A toy dog's right hind leg holds a motor, a gearbox and a driven wheel between two shells. This is the outer one; 100,000 are needed a year.

Positions run from the hip axis, at the plane where the shells meet.
- Wheel: 24 mm across, 0.6 to 8 mm outward, centred 11.5 back and 63 down. Its 2 mm steel axle ends 11.6 mm outward and needs a bearing there. Load 11 N.
- Gearbox: an ear at 0.1 forward, 53.9 down, lying on the meeting plane, with a screw from inside; a 4.75 mm hole at 8.6 forward, 17.6 down. It must be kept shut: its cover stands 3.5 mm outward at 13.7 back, 39.6 down, between two pin bosses that stand 0.7 mm further out, and the motor's flat 4.8 mm outward at 4.4 back, 18.7 down.
- Inner shell: its screw tube ends 6.5 mm inward, in line with that hole.
- Hip hub: an 8 mm screw from outside clamps this shell on the inner one, 8.3 mm inward. A 6.5 mm soft plug hides it.
- Room outward: 26 mm.

Everything in this leg hangs on one shell, so it is moulded in ABS with a 2.3 mm wall, and its posts all point along the mould's pull.

The axle's end runs in a 2.3 mm hole in a boss beside the wheel. About 3.3 mm of axle lies in it, so even the full 11 N gives 11 / (2 x 3.3) = 1.7 MPa, which greased ABS takes at a toy's speeds. The wheel's pocket starts at 25 mm across and opens by 3° a side, since the mould's halves shut on each other there.

A long 4.6 mm post passes through the gearbox's hole and meets the inner shell's tube, so one screw ties all three together. A shorter boss in the paw takes the ear's screw, and a rib stiffens it.

Two ribs 1.2 mm thick do the clamping, one on the gearbox's cover and one on the motor's flat. At the hip, a 7.6 mm tube holds the hub's screw, under a 6.2 mm recess for the plug.

CAD program (CadQuery, mm):

```python
"""Hind leg outer right.

The origin is on the ground below the shoulder axis, in the dog's middle plane; x runs back, y to the dog's right and z up.
The hip axis is at x = 60, z = 75, and the shells meet at y = 49. The left leg's shell is drawn, at negative y, and mirrored.
"""

import math
import cadquery as cq

HIP = (60, 75)  # x, z
WHEEL, WHEEL_D = (71.5, 12), 24
HIND_SEAM = -49  # y of the legs' parting plane
FLANK, LEG_GAP = 32.5, 0.7  # half the torso's width where the legs sweep it, and their clearance
WALL = 2.3
DRAFT = 0.6
WINDOW_DRAFT = 3
TAPER = math.tan(math.radians(DRAFT))
HIND_LEG = [(1, (58, HIND_SEAM, 72), (20.5, (14, 16.5), 24.5), -3, 2.2), (10, (67, HIND_SEAM, 49), (11.5, (10, 11.5), 18), 34, 2.4),
            (10, (74.5, HIND_SEAM, 27.5), (11.3, (11, 12), 17.5), -3, 2.6), (14, (67.5, HIND_SEAM, 17), (13.5, (16, 14.5), 8.5), -15, 2.7),
            (3, (74, HIND_SEAM, 30), (10.8, (7, 12.5), 19), 4, 4)]
HIND_TOE = ((62.5, HIND_SEAM, 18.9), (10.4, 6.8, 9.2), -15, 2.5)
HIND_SPINE = [(58, HIND_SEAM, 75), (73, HIND_SEAM, 46), (72, HIND_SEAM, 19)]

X, Y, Z = cq.Vector(1, 0, 0), cq.Vector(0, 1, 0), cq.Vector(0, 0, 1)
OUT = cq.Vector(0, -1, 0)  # out of the left leg's shell


def egg(centre, radii, lean=0, n=2):
    """Distance from an egg; n = 2 is an ellipsoid, 3 is full in the corners."""
    (x, y, z), (rx, ry, rz) = centre, radii
    outer, inner = ry if isinstance(ry, tuple) else (ry, ry)
    sl, cl = math.sin(math.radians(lean)), math.cos(math.radians(lean))

    def distance(px, py, pz):
        a, b, h = px - x, py - y, pz - z
        wide = inner if b > 0 else outer
        a, b, h = abs(cl * a + sl * h) / rx + 1e-9, abs(b) / wide, abs(cl * h - sl * a) / rz
        p, q, r = a ** (n - 1), b ** (n - 1), h ** (n - 1)
        k = (p * a + q * b + r * h) ** (1 / n)
        return (k - 1) * k ** (n - 1) / math.hypot(p / rx, q / wide, r / rz)
    return distance


def blend(a, b, k):
    """The nearer of two distances, with a fillet about k wide."""
    return min(a, b) - max(k - abs(a - b), 0) ** 3 / (6 * k * k)


def clay(rows, flat):
    """Distance from blended eggs; flat = (y, blend) planes them off at that distance from the middle."""
    eggs = [(row[0], egg(*row[1:])) for row in rows]

    def distance(x, y, z):
        d = 1e3
        for k, one in eggs:
            d = blend(d, one(x, y, z), k)
        return -blend(-d, math.copysign(1, flat[0]) * (abs(flat[0]) - abs(y)), flat[1])
    return distance


def reach(form, start, way):
    """Where a ray from inside the clay leaves it."""
    at = lambda t: [a + t * b for a, b in zip(start, way)]
    near, inside, far = 0, -1, 1
    while (outside := form(*at(far))) < 0:
        near, inside, far = far, outside, far + min(max(0.7, -0.8 * outside), 8)
    for _ in range(5):
        t = near - inside * (far - near) / (outside - inside)
        if (d := form(*at(t))) < 0:
            near, inside = t, d
        else:
            far, outside = t, d
    return cq.Vector(*at(t))


def half(form, spine, inset=0, across=24, step=None, past=0):
    """The clay on the outer side of its parting plane, lofted through sections along its spine.
    inset gives the room inside a wall, and past lets it run on beyond the plane."""
    path = cq.Edge.makeBezier([cq.Vector(x, y + past + 1.5, z) for x, y, z in spine])

    def drafted(x, y, z):
        h = HIND_SEAM - y
        return form(x, min(y, HIND_SEAM), z) + inset + (0.1 * math.tanh(h / 4) if h > 0 else 0.025 * h)

    cap, middle = across // 2, math.ceil(path.Length() / (step or 100 / across))
    stations = [(0, k / cap - 1) for k in range(cap)] + [(k / middle, 0) for k in range(middle + 1)] + [(1, (k + 1) / cap) for k in range(cap)]
    sections = []
    for u, a in stations:
        start, along = path.positionAt(u).toTuple(), path.tangentAt(u)
        frame, points = list(zip(along.toTuple(), OUT.cross(along).toTuple(), OUT.toTuple())), []
        for b in (2 * j / across - 1 for j in range(across + 1)):
            e, f = a * math.sqrt(1 - b * b / 2), b * math.sqrt(1 - a * a / 2)
            r = math.hypot(e, f) + 1e-12
            out, up = math.sin(r * math.pi / 2) / r, math.cos(r * math.pi / 2)
            points.append(reach(drafted, start, [out * (e * t + f * s) + up * p for t, s, p in frame]))
        sections.append(points)
    skin = cq.Face.makeSplineApprox(sections, tol=0.12 if inset else 0.04, minDeg=3)
    x, y, z = spine[0]
    block = cq.Solid.makeBox(400, 100, 400, cq.Vector(x - 200, y + past - 100, z - 200))
    return min(block.split(skin).Solids(), key=lambda s: len(s.Faces()))


LEG_FLAT = (-FLANK - LEG_GAP, 2)
hind_form = clay(HIND_LEG, LEG_FLAT)


def heading(angle):
    """The direction in the side view, from +x toward +z."""
    return cq.Vector(math.cos(math.radians(angle)), 0, math.sin(math.radians(angle)))


def side(xz, y=0):
    return cq.Vector(xz[0], y, xz[1])


def step(xz, length, angle):
    return xz[0] + length * math.cos(math.radians(angle)), xz[1] + length * math.sin(math.radians(angle))


def peg(at, way, d, length, draft=DRAFT):
    """Round, d across at its start, and growing by the draft along its way."""
    if not draft:
        return cq.Solid.makeCylinder(d / 2, length, at, way)
    return cq.Solid.makeCone(d / 2, d / 2 + length * math.tan(math.radians(draft)), length, at, way)


def blade(at, way, along, width, thick, length, draft=DRAFT):
    """Oblong, width by thick at its start, and growing by the draft along its way."""
    more = length * math.tan(math.radians(draft))
    return cq.Workplane(cq.Plane(at, along, along.cross(way))).wedge(
        width, length, thick, -more, -more, width + more, thick + more, centered=(True, False, True))


PILOT = 1.85
CLEAR = 2.5
WELL = 5
BOSS = 4.6
TUBE = 7.6
WELL_FLOOR = 1.5
CAP_D = 6.2
CAP_THICK = 2.5


def pilot_hole(at, way, depth):
    return peg(at - way, way, PILOT + 2 * TAPER, depth + 1, -DRAFT)


MODULE = 0.5
PIN_D = 2
RUNNING, JOURNAL = 0.1, 0.2  # play of a gear on its steel pin, and of a journal in a moulding


def centres(a, b, module=MODULE):
    return (a + b) * module / 2


HUB_END = 39.2
FINE_PINION, UPPER, LOWER, FINAL = 10, 22, 26, 34
LOWER_AT = step(WHEEL, centres(FINAL, FINE_PINION), 82)
UPPER_AT = step(LOWER_AT, centres(LOWER, FINE_PINION), 86)
CROWN_AT = step(UPPER_AT, centres(UPPER, FINE_PINION), 108)
DRIVE_RISE, DRIVE_FACE = 112, 8.8  # the motor's direction, and its face from the crown gear's axle
CASE_Y = -42.5
CASE_SEAM = -47.8
CASE_WALL = 1.2
CASE_HUMP = -51.3
FLAT_MOTOR_FLATS = 12
FLAT_MOTOR_L = 18.6
CASE_LUG = step(step(CROWN_AT, 24, DRIVE_RISE), 11.6, DRIVE_RISE + 90)
TYRE_Y = -49.6
TYRE_W = 7.4
CASE_SCREW = (59.9, 21.1)
LEG_SEAT = -HUB_END - WELL_FLOOR


def cap_seat(axis):
    """The floor of the recess in which a cap hides the hub's screw."""
    return reach(hind_form, side(axis, HIND_SEAM).toTuple(), (0, -1, 0)) + Y * CAP_THICK


def drive_ribs():
    """One rib keeps the wheel gearbox shut, and one lies on the motor's flat."""
    flat = side(step(CROWN_AT, DRIVE_FACE + FLAT_MOTOR_L / 2, DRIVE_RISE), CASE_SEAM - FLAT_MOTOR_FLATS / 2)
    return [blade(side(UPPER_AT, CASE_HUMP - CASE_WALL) + Z * 3.5, OUT, X, 30, 1.2, 15),
            blade(flat, OUT, heading(DRIVE_RISE - 90), 12, 1.2, 15)]


def make_hind_leg_outer_left():
    hub = side(HIP, LEG_SEAT)
    toe = side(CASE_SCREW, CASE_SEAM - CASE_WALL)
    dowel = side(CASE_LUG, CASE_Y)
    bearing = side(WHEEL, TYRE_Y - TYRE_W - 0.3)

    # the room inside the skin, less the posts and ribs that stand in it
    room = cq.Workplane(obj=half(hind_form, HIND_SPINE, WALL, 28, 2, 1))
    room = room.union(peg(side(WHEEL, TYRE_Y - TYRE_W - 0.5), Y, WHEEL_D + 1, TYRE_W + 2, WINDOW_DRAFT))
    posts = [peg(hub, OUT, TUBE, 45), peg(toe, OUT, BOSS, 45),
             peg(side(CASE_LUG, HIND_SEAM), OUT, 6.6, 20), peg(bearing, OUT, BOSS, 12)]
    ribs = [*drive_ribs(), blade(side(step(CASE_SCREW, 2.5, 135), HIND_SEAM), OUT, heading(135), 5, BOSS - 0.4, 15)]
    for post in posts + ribs:
        room = room.cut(post)

    toe_spine = [(HIND_TOE[0][0], HIND_TOE[0][1], HIND_TOE[0][2] + k) for k in (-1, 1)]
    leg = (
        cq.Workplane(obj=half(hind_form, HIND_SPINE, 0, 40, 1.5))
        .union(cq.Workplane(obj=half(egg(*HIND_TOE), toe_spine)))
        .cut(room)
        # the parts of the tube and the dowel that stand past the parting plane
        .union(cq.Workplane(obj=peg(hub, OUT, TUBE, LEG_SEAT - HIND_SEAM)))
        .union(cq.Workplane(obj=peg(dowel, OUT, BOSS, CASE_Y - HIND_SEAM)))
    )

    holes = [
        peg(hub + OUT * WELL_FLOOR, OUT, WELL, 45),
        peg(hub - OUT, OUT, CLEAR, 4, 0),
        pilot_hole(toe, OUT, 10),
        pilot_hole(dowel, OUT, 16),
        peg(cap_seat(HIP), OUT, CAP_D, 4, 0),
        peg(bearing + Y, OUT, PIN_D + JOURNAL + RUNNING, 4.7, 0),
    ]
    for hole in holes:
        leg = leg.cut(hole)
    return leg


result = make_hind_leg_outer_left().mirror("XZ")
```
